- Holds both spindle bearings of a tilting welding turntable in its head.
- Datum: the top face of the head's 8 mm top plate, which has a 115 mm hole and four 6.6 mm holes on a 134 mm circle for screws from below.
- Bearings: two, 75 × 105 × 16 mm, centres 1 mm above and 49 mm below the datum. A 34 mm spacer separates their inner rings.
- Below the plate the head's walls leave 116 mm.
- The spindle gear's underside is 13 mm above the datum.
- A sheet guard of 154 mm inside diameter is screwed on round the sleeve's top, with M4 screws to the front, rear and right, 5 mm above the datum.
- Load with the table upright: 250 N of work 199 mm above the datum and 250 N of table and chuck at 64 mm.
- 600 a year.

The upper bearing takes most: (250 × 248 + 250 × 113) / 50 = 1.8 kN. I place a 10 mm flange round it, so that the load goes straight into the head's top plate.

Below the flange the sleeve is 114.9 mm across, which fits the plate's hole and passes between the walls. That leaves about 5 mm of wall round the bearing seats.

Between the seats a 100 mm bore forms a shoulder 34 mm long, the same as the inner spacer. The outer rings rest on it from both sides, so clamping the inner rings doesn't load the balls sideways.

It is turned from S235. Spigot and lower seat are cut in one chucking, and the upper seat is trued to them in soft jaws. The 154 mm flange carries four M6 threads for the head's screws and three radial M4 threads for the guard. It ends 3 mm below the gear.

The model, in CadQuery:

```python
"""Bearing sleeve. z counts from the head's tilt axis, so the datum, the top plate's upper face, is at z = 31."""

import math
import cadquery as cq

PITCH = {3: 0.5, 4: 0.7, 5: 0.8, 6: 1, 8: 1.25, 12: 1.75}
CORE = {3: 2.5, 4: 3.3, 5: 4.2, 6: 5, 8: 6.8, 12: 10.2}  # tap drills
EDGE = 0.5  # lead-in chamfer, and the break of an edge that a hand meets
RUN = 0.05  # play of a running fit, off the shaft
TIGHT = 0.02  # interference of a bearing's ring
HEAD_TOP = 31
BEARING_OD = 105
BEARING_W = 16
BEARING_SPAN = 50
BEARING_SEAT = BEARING_OD - TIGHT  # M7
BEARING_TOP = 40
BEARING_BOTTOM = BEARING_TOP - BEARING_SPAN - BEARING_W
SLEEVE_OD, SLEEVE_FLANGE, SLEEVE_FLANGE_T, SLEEVE_SHOULDER, SLEEVE_PCD = 115, 154, 10, 100, 134
BAND_SCREWS = (-90, 0, 90)
BAND_THREAD = 9


def polar(radius, angle):
    return radius * math.cos(math.radians(angle)), radius * math.sin(math.radians(angle))


def rod(diameter, z0, z1):
    return cq.Workplane("XY", origin=(0, 0, z0)).circle(diameter / 2).extrude(z1 - z0)


def tapped(plane, thread, depth):
    """A blind thread down from the plane, and the drilled room under it."""
    drilled = cq.Workplane(plane).circle(CORE[thread] / 2).extrude(-depth - 2.5 * PITCH[thread])
    return cq.Workplane(plane).circle(thread / 2).extrude(-depth).union(drilled)


SLEEVE_TOP, SLEEVE_BOTTOM = HEAD_TOP + SLEEVE_FLANGE_T, BEARING_BOTTOM - 1
BAND_SCREW_Z = HEAD_TOP + SLEEVE_FLANGE_T / 2

sleeve = (
    rod(SLEEVE_OD - 2 * RUN, SLEEVE_BOTTOM, HEAD_TOP)
    .union(rod(SLEEVE_FLANGE, HEAD_TOP, SLEEVE_TOP))
    .cut(rod(SLEEVE_SHOULDER, SLEEVE_BOTTOM, SLEEVE_TOP))
    .cut(rod(BEARING_SEAT, SLEEVE_BOTTOM, BEARING_BOTTOM + BEARING_W))
    .cut(rod(BEARING_SEAT, BEARING_TOP - BEARING_W, SLEEVE_TOP))
    .faces("<Z or >Z")
    .edges()
    .chamfer(2 * EDGE)
)
sleeve = (
    sleeve.faces(">Z")
    .workplane(origin=(0, 0, SLEEVE_TOP))
    .polarArray(SLEEVE_PCD / 2, 45, 360, 4)
    .hole(6)
)
for a in BAND_SCREWS:
    plane = cq.Plane(
        origin=(*polar(SLEEVE_FLANGE / 2, a), BAND_SCREW_Z),
        xDir=(0, 0, 1),
        normal=(*polar(1, a), 0),
    )
    sleeve = sleeve.cut(tapped(plane, 4, BAND_THREAD))

result = sleeve
```
